Main body of a servo motor, 3,000 a year, used outdoors and immersed to 1 m. Lengths run back from the mounting face.

- Machine: 58 mm square flange, 40 j6 pilot 2.5 high, four 4.8 mm holes on a 63 circle. M4 x 12 bolts enter from behind.
- Lip seal 32 x 7, from -2.2.
- Ball bearing 32 x 9, from 7, with a 0.3 shim and a 1.2 circlip (groove 33.7) ahead of it. It brings 176 N across and 600 N either way along.
- Stator stack, 51.06 across, from 29.5 to 105.5, to be gripped by 0.06. Its winding is 48.4 across to 20.9, then 46.4 to 19.3. Resin is poured round a 27.5 mandrel, flange down.
- End bell at 124: spigot 51.95 x 4.8 with a 1.5 O-ring, M3 screws at (±26, ±14.3), 2 mm dowel at (13.5, 25.8).

Peak torque is 4.77 N m. The pocket is 60 wide.

Flange, bearing seat and stator bore must stay in line, so I make them one A380 die casting and turn the seats. The bolt reliefs lie between the flange and the wider barrel, which calls for four side slides.

Seal and bearing share one 32 mm bore. Behind it the shoulder is 27.5 mm, so the plain mandrel seals there while the resin is poured. The shoulder's 210 mm² take 600 N at 3 N/mm². A cored room round the bearing's boss keeps thick metal out of the nose and gives the winding space.

The stack stops on a step at 29.5, with an undercut so that no corner radius lifts the first sheets. Over the stack the flats keep 3.5 mm of wall. The bolt reliefs run to 23 mm; a 12 mm bolt with its head needs 22.5 to go in. The bell's screws and dowel go into the ears beside the grooves, outside the O-ring.

The part in CadQuery (millimetres):

```python
"""Housing."""

import math
import cadquery as cq

FRAME = 58
HALF = FRAME / 2
FLANGE_T, FLANGE_EDGE, FLANGE_DROP = 6.3, 0.3, 0.4  # its top and bottom fall toward the face
FLANGE_CORNER_D = 74
PILOT_D, PILOT_H = 40, 2.5
MOUNT_PCD, MOUNT_HOLE = 63, 4.8
DRAFT = 1.5
HOUSING_L = 124
EAR = 17  # half the width of a flat
GROOVE_FLARE, GROOVE_R, EAR_R = 5, 2, 1
BARREL_D = 59
BARREL_Z = 23  # the bolt reliefs end here
CAST_R = 1
FRONT_WALL, BOSS_D, BOSS_Z = 5, 38.4, 19  # bearing boss
NOSE_ROOM_D, NOSE_ROOM_Z = 47.4, 20.5  # cored room round the boss
FRONT_SHOULDER_D = 27.5  # as the stator's bore, so that one plain mandrel seals both for potting
END_TURN_ROOM_D = 49
UNDERCUT_D, UNDERCUT_W = 51.6, 0.9  # at the stator's shoulder
SPIGOT_D = 52
SOCKET_L = 5.2
O_LEAD, O_LEAD_L = 0.4, 1
BELL_SCREW = (26, 14.3)  # tapped M3 in the rear face, one in each quarter
BELL_DOWEL = (13.5, 25.8)
SEAL_D = 32
FRONT_BEARING = (15, 32, 9)
FRONT_BEARING_Z = 7
BORE_CLIP_T, BORE_GROOVE_D, BORE_GROOVE_W = 1.2, 33.7, 1.3  # DIN 472
SHIM_T = 0.3
SHIM_Z = FRONT_BEARING_Z - SHIM_T
BORE_GROOVE_Z = SHIM_Z - BORE_CLIP_T
STACK_Z = 29.5
STATOR_D = 51
M3_THREAD = 6
M3_DRILL = 8
DOWEL_D = 2
DOWEL_DRILL = 5.5
PITCH = {2: 0.4, 3: 0.5}


def polar(radius, angle):
    return radius * math.cos(math.radians(angle)), radius * math.sin(math.radians(angle))


def circle_of(diameter, count, first=0):
    return [polar(diameter / 2, first + 360 * i / count) for i in range(count)]


def corners(x, y):
    return [(x, y), (-x, y), (-x, -y), (x, -y)]


def tan(angle):
    return math.tan(math.radians(angle))


MOUNT_HOLES = circle_of(MOUNT_PCD, 4, 45)
BELL_SCREWS = corners(*BELL_SCREW)


def turned(*points):
    """A round piece, from the (radius, z) points of half its section."""
    return cq.Workplane("XZ").polyline(points).close().revolve(360, (0, 0, 0), (0, 1, 0))


def tapped_hole(d, thread, drill):
    """A tapped hole, down from z = 0, that ends in the drill's point."""
    core = (d - PITCH[d]) / 2
    return turned((0, 0), (d / 2, 0), (d / 2, -thread), (core, -thread), (core, -drill), (0, -drill - core / tan(59)))


def body(height, barrel=True):
    """The body, up from the flange: four flats with a flared groove at each corner, which the barrel partly fills."""
    root = (EAR + HALF * tan(GROOVE_FLARE)) / (1 + tan(GROOVE_FLARE))
    quarter = [(HALF, EAR), (root, root), (EAR, HALF)]
    points = [(c * x - s * y, s * x + c * y) for c, s in ((1, 0), (0, 1), (-1, 0), (0, -1)) for x, y in quarter]
    plane = cq.Workplane("XY", origin=(0, 0, FLANGE_T))
    solid = plane.polyline(points).close().extrude(height)
    if barrel:
        square = plane.rect(FRAME, FRAME).extrude(height)
        solid = solid.union(plane.circle(BARREL_D / 2).extrude(height).intersect(square))
    return (
        solid
        .edges("|Z").filter(lambda e: max(abs(e.Center().x), abs(e.Center().y)) < HALF - 1)
        .fillet(CAST_R if barrel else GROOVE_R)
        .edges("|Z").filter(lambda e: math.hypot(e.Center().x, e.Center().y) > HALF + 3)
        .fillet(EAR_R)
    )


def housing_skin():
    """The housing's outside as cast, from the flange face to the rear face."""
    reach, low = FLANGE_CORNER_D / 2, HALF - FLANGE_DROP
    flange = (
        cq.Workplane("YZ")
        .polyline([(-low, 0), (low, 0), (HALF, FLANGE_T), (HALF, BARREL_Z), (-HALF, BARREL_Z), (-HALF, FLANGE_T)])
        .close()
        .extrude(HALF, both=True)
        .intersect(turned((0, 0), (reach, 0), (reach, FLANGE_T), (0, FLANGE_T + reach * tan(DRAFT))))
    )
    barrel = body(HOUSING_L - FLANGE_T).intersect(turned(
        (0, BARREL_Z - HALF * tan(DRAFT)), (reach, BARREL_Z + (reach - HALF) * tan(DRAFT)),
        (reach, HOUSING_L), (0, HOUSING_L)))
    return flange.union(body(BARREL_Z, barrel=False)).union(barrel)


def nose_room():
    """(radius, z) points of the cored room round the front bearing's boss, from the boss outward."""
    boss = BOSS_D / 2 + (BOSS_Z - FRONT_WALL) * tan(DRAFT)
    wall = NOSE_ROOM_D / 2 - (NOSE_ROOM_Z - FRONT_WALL) * tan(DRAFT)
    return [(BOSS_D / 2, BOSS_Z), (boss, FRONT_WALL), (wall, FRONT_WALL), (NOSE_ROOM_D / 2, NOSE_ROOM_Z)]


def socket_mouth(z, way):
    """(radius, z) points of an O-ring socket whose mouth is at z and which runs along way, from its floor out."""
    r = SPIGOT_D / 2
    return [(r, z + way * SOCKET_L), (r, z + way * O_LEAD_L), (r + O_LEAD, z)]


seat, bearing_back = SEAL_D / 2, FRONT_BEARING_Z + FRONT_BEARING[2]

# seal and bearing seat, shoulder, cored room, stator seat and O-ring socket
bore_points = [
    (0, -PILOT_H), (seat + 0.3, -PILOT_H), (seat, 0.8 - PILOT_H), (seat, bearing_back),
    (FRONT_SHOULDER_D / 2, bearing_back), (FRONT_SHOULDER_D / 2, BOSS_Z), *nose_room(),
    (END_TURN_ROOM_D / 2, NOSE_ROOM_Z), (END_TURN_ROOM_D / 2, STACK_Z), (STATOR_D / 2, STACK_Z),
    (STATOR_D / 2, HOUSING_L - SOCKET_L - O_LEAD_L), *socket_mouth(HOUSING_L, -1), (0, HOUSING_L),
]
room_corners = cq.selectors.BoxSelector(
    (BOSS_D / 2 - 1, FRONT_WALL - 1, -1), (NOSE_ROOM_D / 2 + 1, BOSS_Z + 1, 1))
bore_section = (
    cq.Sketch()
    .polygon([*bore_points, bore_points[0]])
    .vertices(room_corners)
    .fillet(CAST_R)
    .reset()
)
bore = cq.Workplane("XZ").placeSketch(bore_section).revolve(360, (0, 0, 0), (0, 1, 0))

bore_groove = cq.Workplane("XY", origin=(0, 0, BORE_GROOVE_Z)).circle(BORE_GROOVE_D / 2).extrude(BORE_GROOVE_W)
undercut = cq.Workplane("XY", origin=(0, 0, STACK_Z)).circle(UNDERCUT_D / 2).extrude(UNDERCUT_W)

mount_hole = turned(
    (0, 0), (MOUNT_HOLE / 2 + 0.3, 0), (MOUNT_HOLE / 2, 0.3), (MOUNT_HOLE / 2, FLANGE_T + 1), (0, FLANGE_T + 1))
mount_holes = cq.Workplane("XY").pushPoints(MOUNT_HOLES).eachpoint(mount_hole.val())

bell_screws = (
    cq.Workplane("XY", origin=(0, 0, HOUSING_L))
    .pushPoints(BELL_SCREWS)
    .eachpoint(tapped_hole(3, M3_THREAD + 2, M3_DRILL + 2).val())
)
bell_dowel = cq.Workplane("XY", origin=(*BELL_DOWEL, HOUSING_L)).circle(DOWEL_D / 2).extrude(-DOWEL_DRILL)

housing = (
    housing_skin()
    .faces("<Z").edges().chamfer(FLANGE_EDGE)
    .union(turned((0, -PILOT_H), (PILOT_D / 2 - 0.3, -PILOT_H), (PILOT_D / 2, 0.3 - PILOT_H), (PILOT_D / 2, 0), (0, 0)))
    .cut(bore)
    .cut(bore_groove)
    .cut(undercut)
    .cut(mount_holes)
    .cut(bell_screws)
    .cut(bell_dowel)
)

result = housing
```
